Trays on a conveyor run between two long guide bars. Four brackets hold the bars to the side rails, and operators shift them by hand to suit the tray. That makes 800 brackets a year.

Datum: the back face of the guide bar and the rail's top. The bar is 10 mm high with its middle 13 mm above the rail, and has two M4 threads there, 16 mm apart, for button screws. It guides the tray by its outer cells, under the rim, whose lower edge is 27.5 mm above the rail. The rail is 40 mm wide. A nut in its central slot takes an M6 star knob, 36 mm across, which normally stands 38 mm behind the bar's back. The bar must move at least 25 mm inward and 10 mm outward from there. On the front rail it passes over two tray sensors, whose screw heads rise 9.2 mm above the rail and begin 9 mm behind the back of the bar where it normally stands.

A tray shoved in askew pushes one bracket sideways with 50 N. Wet peat gets everywhere.

A folded angle does the whole job: a foot on the rail, slotted for the knob, and a short leg for the bar. It is 304, 2.5 mm thick and 30 mm wide, laser-cut and bent once.

The slot's centres run from 26 to 66 mm behind the bar, which gives 28 mm of travel inward and 12 mm outward. It cannot start much nearer: at 26 mm the knob's rim is 8 mm from the bar's back face, and the leg and its screw heads take up nearly 5 of that. The foot ends at 76 mm, leaving metal beyond the slot.

The leg is 21 mm high, level with the bar's top, so nothing stands up to catch a tray. A push of 50 N gives 50 × 14.75 / (23.4 × 2.5² / 6) = 30 MPa beside the slot.

The leg's two holes are 16 mm above the rail, and hold the bar's middle there, 3 mm higher than the brief has it. At 13 mm the front bar's underside would be only 8 mm above the rail, and would strike the sensors' screw heads after 9 mm outward, 1 mm short of the need. At 16 mm the bar clears the heads by 1.8 mm and can use all of the slot, and 6.5 mm is left between its top and the tray's rim. The bars keep their shape; their designer is asked to place both 3 mm higher.

The foot's free corners stand 18 mm past the rail's outer side, or 30 mm with the bar right out, where square ones could cut a hand. They are rounded to a 5 mm radius.

The model, in CadQuery:

```python
"""Guide bracket. The guide bears on its face at y = 0; the slot sets the width for the tray."""

import cadquery as cq

CLEAR = {3: 3.4, 4: 4.5, 5: 5.5, 6: 6.6, 8: 9}
CAB_TOP = 600
BRACKET = 2.5
RAIL_HIGH = 80
RAIL_TOP = CAB_TOP + RAIL_HIGH
GUIDE_Z = 696  # the guide passes over the tray sensors' screw heads
GUIDE_SCREWS = 16
HOLDER_WIDE, HOLDER_LONG, HOLDER_HIGH, HOLDER_SLOT = 30, 76, 21, (26, 66)
HOLDER_CORNER = 5  # the foot stands out past the rail, where hands reach in
SIDES = (-1, 1)

# Section of a bent strip: the inside radius is one thickness
bracket = (
    cq.Workplane("YZ")
    .moveTo(-HOLDER_LONG, 0)
    .lineTo(-2 * BRACKET, 0)
    .tangentArcPoint((0, 2 * BRACKET), relative=False)
    .lineTo(0, HOLDER_HIGH)
    .lineTo(-BRACKET, HOLDER_HIGH)
    .lineTo(-BRACKET, 2 * BRACKET)
    .tangentArcPoint((-2 * BRACKET, BRACKET), relative=False)
    .lineTo(-HOLDER_LONG, BRACKET)
    .close()
    .extrude(HOLDER_WIDE / 2, both=True)
    .edges("|Z and <Y")
    .fillet(HOLDER_CORNER)
)

slot = (
    cq.Workplane("XY")
    .pushPoints([(0, -sum(HOLDER_SLOT) / 2)])
    .slot2D(HOLDER_SLOT[1] - HOLDER_SLOT[0] + CLEAR[6], CLEAR[6], 90)
    .extrude(BRACKET)
)
holes = (
    cq.Workplane("XZ")
    .pushPoints([(s * GUIDE_SCREWS / 2, GUIDE_Z - RAIL_TOP) for s in SIDES])
    .circle(CLEAR[4] / 2)
    .extrude(BRACKET)
)

result = bracket.cut(slot).cut(holes)
```
